- Sliding jaw of an air gripper; carries a removable finger. Three per gripper, 1,200 a year, interchangeable without fitting.
- Datum: underside, and the axis of the finger's shank. "Inward" is toward the gripper's centre.
- Guide: T-slot with an 18 mm neck and a 25 × 8.5 mm foot, hard-anodised; the coating takes 0.025 mm. Stroke 10 mm. At full close the foot's slot ends 28.5 mm inward, with 11 mm corner radii; the neck runs on.
- Grease feed: through one side wall of the guide, 23.2 mm inward at 9.17 mm height when the jaw is open.
- Drive: a wedge's T-hook, 11.5 × 3.5 mm before 0.01 mm of chrome on each face, on a 5 mm web, inclined 39° from vertical and running outward as it goes down. Its outer face passes 27 mm inward at 16.97 mm height. It pulls 1,094 N down and enters from above at assembly.
- Finger: shank 12.97 mm, 21 mm long. A 3 mm pin 12 mm inward sets its direction; an M5 × 0.5 plunger from the outer end locks it 6.5 mm below its seat.
- The finger must clear the housing's top at 18.67 mm.
- A fixed cover at 17.47 mm height comes within 16.7 mm of the shank's axis.
- Grip: 804 N outward, 12 mm above the finger's seat. Coolant, chips, grease.

Hook, guide and socket all rub or bear hard, so the jaw is 16MnCr5, milled from square bar, case-hardened and ground. The M5 × 0.5 thread is masked from the carburising, which would leave its fine crests brittle. Grinding to one size makes the jaws interchangeable.

It is 21.5 mm high, which lifts the finger 2.8 mm over the housing. The neck is 17.94 mm wide, leaving 0.04 mm of play once the guide is coated. The 13 mm socket goes right through and leaves 2.2 mm of wall each side at the neck's root; the foot below is wider.

The inner end steps down to 17.17 mm, 0.3 mm under the cover. The step begins 15.7 mm from the socket, so the shoulder stops 1 mm short of the cover at full close.

The slanted slot is 13.1 mm wide and 3.6 mm deep, with 4 mm lips and 0.5 mm corner radii. The lips end 2.5 mm lower than the step and have a lead-in, so the hook can settle on them at assembly. A small cross hole and two grooves carry grease to the hook and the underside.

The part in CadQuery (millimetres):

```python
"""Master jaw. Slides along x on its underside; the socket is at the origin."""

from math import cos, radians, sin, sqrt, tan

import cadquery as cq

WEDGE_ANGLE = 39  # from the centre line
WEDGE_SLOPE = tan(radians(WEDGE_ANGLE))
RELIEF = (1, 0.3)  # width and depth of the run-out beside a ground face
ANODISE = 0.025  # hard anodising grows by half its thickness, and so takes this much of a bore or a slot
CHROME = 0.01  # on each face of the wedge
RUN_PLAY = 0.04
GUIDE_PLAY = RUN_PLAY + ANODISE  # jaws in their slots
HOOK_PLAY = 0.08 + 2 * CHROME
BODY_TOP = 57
GUIDE_FLOOR = 38.3
GUIDE_NECK_W = 18
GUIDE_FOOT_W = 25
GUIDE_FOOT_H = 8.5
NIPPLE_OFFSET, NIPPLE_Z = 17, 47.5
COVER_T = 1.2
COVER_GAP = 0.3  # between the cover and the jaw's step
COVER_Z = BODY_TOP - COVER_T
WEDGE_H = 11
HOOK_R = 21  # of the slope, at the wedge's top
HOOK_W = 11.5
HOOK_T = 3.5
WEB_W = 5
LIP_T = 4
HOOK_ROOT_R = 0.5  # in every corner of hook and slot, against cracks
HOOK_SIDE_GAP = HOOK_ROOT_R + 0.3
WEDGE_Z = COVER_Z - 0.5 - WEDGE_H
SOCKET_R = 48  # jaws open
SOCKET_D = 13
SOCKET_LEAD = (0.58, 1)  # 30 degrees
JAW_H = 21.5
JAW_END = 13
JAW_SHOULDER = -15.7
JAW_NOSE = -32.5
JAW_FOOT_W = GUIDE_FOOT_W - 0.4
JAW_FOOT_CHAMFER = 0.8
JAW_FOOT_FRONT = -19  # from here the foot tapers at 45 degrees into the neck
JAW_FOOT_BLEND = 6.5
JAW_LEAD_IN = 0.6  # at the nose
JAW_Z = GUIDE_FLOOR + GUIDE_PLAY / 2
JAW_STEP_H = COVER_Z - COVER_GAP - JAW_Z
JAW_STEP_R = 0.5
LIP_STEP = (-29, 2.5)  # end and depth: the lips end below the slot's floor, which meets the hook as the jaw is pushed in
LIP_TOP = JAW_STEP_H - LIP_STEP[1]
LIP_LEAD = (0.4, 20)  # depth and angle of the lead-in for the hook
JAW_GREASE_D = 2  # across the slot, to the hook and to both sides of the guide
JAW_GREASE_GROOVE = (-10.5, 3, 0.5)  # across the underside and on to the slot: place, ball and depth
INDEX_R = 12
INDEX_SEAT = (2.8, 10.5, 3, 9.5, 3.4)  # ground, like the pin, and slim, to leave a wall at the jaw's shoulder
LOCK_DROP = 6.5  # of the plunger's axis under the jaw's top
LOCK_THREAD = (5, 0.5)


def slope(x, z):
    """The wedge's plane through (x, 0, z): its x runs down the slope, its z points out of the wedge."""
    a = radians(WEDGE_ANGLE)
    return cq.Plane(origin=(x, 0, z), xDir=(sin(a), 0, -cos(a)), normal=(cos(a), 0, sin(a)))


def turned(profile):
    """A solid of revolution about z, from (radius, z) corners."""
    return cq.Workplane("XZ").polyline(profile).close().revolve(360, (0, 0, 0), (0, 1, 0))


def bored(drill, depth, size, size_depth, mouth, point=140):
    """The room of a drilling that goes down from z = 0."""
    r, wide = drill / 2, size / 2
    tip = round(r / tan(radians(point / 2)), 6)
    return turned([(0, 0), (mouth / 2, 0), (wide, wide - mouth / 2), (wide, -size_depth), (r, -size_depth),
                   (r, -depth), (0, -depth - tip)])


JAW_HOOK = (HOOK_R - SOCKET_R, WEDGE_Z + WEDGE_H - JAW_Z)  # a point of the slope, in the master jaw
LIP_EDGE = JAW_HOOK[0] + (JAW_HOOK[1] - LIP_TOP) * WEDGE_SLOPE - (HOOK_T + HOOK_PLAY) / cos(radians(WEDGE_ANGLE))  # x of the lips' top edge on the slot's side
LIP_LEAD_FOOT = LIP_LEAD[0] / tan(radians(LIP_LEAD[1]))  # how far down the lips their lead-in runs
JAW_GREASE_AT = ((GUIDE_NECK_W / 2 + 2 * NIPPLE_OFFSET) / sqrt(3) - SOCKET_R, NIPPLE_Z - JAW_Z)  # where the grease way meets the open jaw


def lip_lead():
    """The plane of the lips' lead-in, through its lower edge: its x runs down it, its z points into the slot."""
    lips = slope(LIP_EDGE, LIP_TOP)
    return cq.Plane(lips.location * cq.Location((LIP_LEAD_FOOT, 0, 0)) * cq.Location((0, 0, 0), (0, 1, 0), -LIP_LEAD[1]))


neck, foot, foot_h, c = (GUIDE_NECK_W - GUIDE_PLAY) / 2, JAW_FOOT_W / 2, GUIDE_FOOT_H - GUIDE_PLAY, JAW_FOOT_CHAMFER
face, reach, (relief_w, relief_depth) = slope(*JAW_HOOK), 4 * JAW_H, RELIEF
root = neck - relief_depth

half = [(foot, 0), (foot, foot_h - c), (foot - c, foot_h), (root, foot_h), (root, foot_h + relief_w),
        (neck, foot_h + relief_w), (neck, JAW_H)]
jaw = (
    cq.Workplane("YZ", origin=(JAW_NOSE, 0, 0))
    .polyline(half + [(-y, z) for y, z in reversed(half)])
    .close()
    .extrude(JAW_END - JAW_NOSE)
)

# The foot's tapered front
taper = (
    cq.Workplane("XY")
    .polyline([(JAW_NOSE - 1, root), (JAW_FOOT_FRONT - foot + root, root), (JAW_FOOT_FRONT + 1, foot + 1), (JAW_NOSE - 1, foot + 1)])
    .close()
    .extrude(foot_h)
    .edges("|Z").edges("<Y").edges(">X")
    .fillet(JAW_FOOT_BLEND)
)
jaw = jaw.cut(taper).cut(taper.mirror("XZ"))

# The step that runs under the cover, and the lower one at the lips
step = (
    cq.Workplane("XY")
    .box(reach, 2 * foot, reach, centered=(False, True, False))
    .edges("|Y")
    .fillet(JAW_STEP_R)
)
for x, z in [(JAW_SHOULDER, JAW_STEP_H), (LIP_STEP[0], LIP_TOP)]:
    jaw = jaw.cut(step.translate((x - reach, 0, z)))

# Slanted T-slot for the wedge
slot_h = HOOK_T + HOOK_PLAY
hook_slot = (
    cq.Workplane(face)
    .workplane(offset=-slot_h)
    .box(reach, HOOK_W + 2 * HOOK_SIDE_GAP, slot_h, centered=(True, True, False))
    .edges(cq.selectors.ParallelDirSelector(face.xDir))
    .fillet(HOOK_ROOT_R)
)
web_slot = (
    cq.Workplane(face)
    .workplane(offset=-JAW_H)
    .box(reach, WEB_W + 2 * HOOK_SIDE_GAP, JAW_H, centered=(True, True, False))
)
front = (
    cq.Workplane(face)
    .workplane(offset=-(slot_h + LIP_T) - JAW_H)
    .box(reach, reach, JAW_H, centered=(True, True, False))
)
jaw = jaw.cut(hook_slot).cut(web_slot).cut(front)
jaw = jaw.edges("|Z").edges("<X").edges("<Y or >Y").chamfer(JAW_LEAD_IN)
jaw = jaw.cut(
    cq.Workplane(lip_lead())
    .center(-LIP_LEAD_FOOT, 0)
    .rect(2 * LIP_LEAD_FOOT, HOOK_W + 2 * (HOOK_SIDE_GAP - HOOK_ROOT_R))
    .extrude(1)
)

# Grease ways
groove_x, ball, depth = JAW_GREASE_GROOVE
across = cq.Workplane("XZ", origin=(0, GUIDE_FOOT_W / 2, 0))
jaw = (
    jaw
    .cut(across.moveTo(*JAW_GREASE_AT).circle(JAW_GREASE_D / 2).extrude(GUIDE_FOOT_W))
    .cut(across.moveTo(groove_x, depth - ball / 2).circle(ball / 2).extrude(GUIDE_FOOT_W))
    .cut(
        cq.Workplane("YZ", origin=(groove_x, 0, 0))
        .moveTo(0, depth - ball / 2)
        .circle(ball / 2)
        .extrude(JAW_NOSE - groove_x)
    )
)

# Socket, index pin seat and the plunger's thread
socket = turned([(0, 0), (SOCKET_D / 2, 0), (SOCKET_D / 2, JAW_H - SOCKET_LEAD[1]), (SOCKET_D / 2 + SOCKET_LEAD[0], JAW_H), (0, JAW_H)])
jaw = (
    jaw
    .cut(socket)
    .cut(bored(*INDEX_SEAT).translate((-INDEX_R, 0, JAW_H)))
    .cut(cq.Workplane("YZ").moveTo(0, JAW_H - LOCK_DROP).circle(LOCK_THREAD[0] / 2).extrude(JAW_END))
)

result = jaw
```
